A carriage runs at up to 150 mm/s under a long, thin aluminium cover that is held only near its ends and may carry a cable chain. Something on the carriage must keep the sagging cover off it, with about 25 N on a pair. The carriage's flat top lies 6 mm below the cover and has M3 threads, 7 deep, in two pairs: 24 apart along the travel, on lines 22 to each side of the middle. Two nuts, 7.9 across, hang 2 mm below the cover at 9 and 37 from the middle on one side, and must pass freely. It runs dry, indoors, and 120 are needed a year.

This is a dry sliding pad, so I choose acetal, which runs on aluminium without grease. At 120 a year a mould does not pay, and I mill it in two set-ups.

The pad is 5.9 mm high in a 6 mm gap. It clears a straight cover by 0.1 mm and carries it as soon as it sags. At 40 × 12 mm, two pads see about 25 / 960 = 0.03 MPa.

The nuts fix the width. A 12 mm pad on the 22 mm line reaches from 16 to 28 mm, and the nuts leave 13 to 33 mm free.

Two M3 cap screws hold it, with 2.4 mm of acetal under their heads. The counterbores are 3.5 mm deep, so the 3 mm heads start 0.5 mm below the sliding face and cannot scratch the cover until the pad has worn by that much. It must be changed before then. The corners are rounded to 3 mm.

The part in build123d (millimetres):

```python
"""Glide."""

from build123d import *

CLEARANCE = {3: 3.4, 4: 4.5, 5: 5.5, 6: 6.6, 8: 9.0, 12: 13.5}
COUNTERBORE = {3: 6.5, 4: 7.5, 5: 9.5, 6: 11.0, 8: 14.0}
GLIDE = (40, 12, 5.9)
GLIDE_GRIP = 2.4
FLAG_HOLES = 24
UP = (0, 0, 1)
RIGHT = (1, 0, 0)
BACK = (0, 1, 0)
BELOW = (Align.CENTER, Align.CENTER, Align.MAX)


def on(x, y, z, way=UP, across=None):
    """A place whose z axis points along way, and its x axis along across."""
    return Location(Plane((x, y, z), x_dir=across or (BACK if way[0] else RIGHT), z_dir=way))


def spots(points, z, way=UP):
    """Places at these x, y on the face at z."""
    return [on(x, y, z, way) for x, y in points]


def holes(places, d, depth):
    with Locations(*places):
        Cylinder(d / 2, depth, align=BELOW, mode=Mode.SUBTRACT)


def counterbores(places, m, through, grip):
    holes(places, CLEARANCE[m], through)
    holes(places, COUNTERBORE[m], through - grip)


FLAG_SCREWS = [(-FLAG_HOLES / 2, 0), (FLAG_HOLES / 2, 0)]

with BuildPart() as part:
    with BuildSketch():
        RectangleRounded(*GLIDE[:2], 3)
    extrude(amount=GLIDE[2])
    counterbores(spots(FLAG_SCREWS, GLIDE[2]), 3, GLIDE[2], GLIDE_GRIP)

result = part.part
```
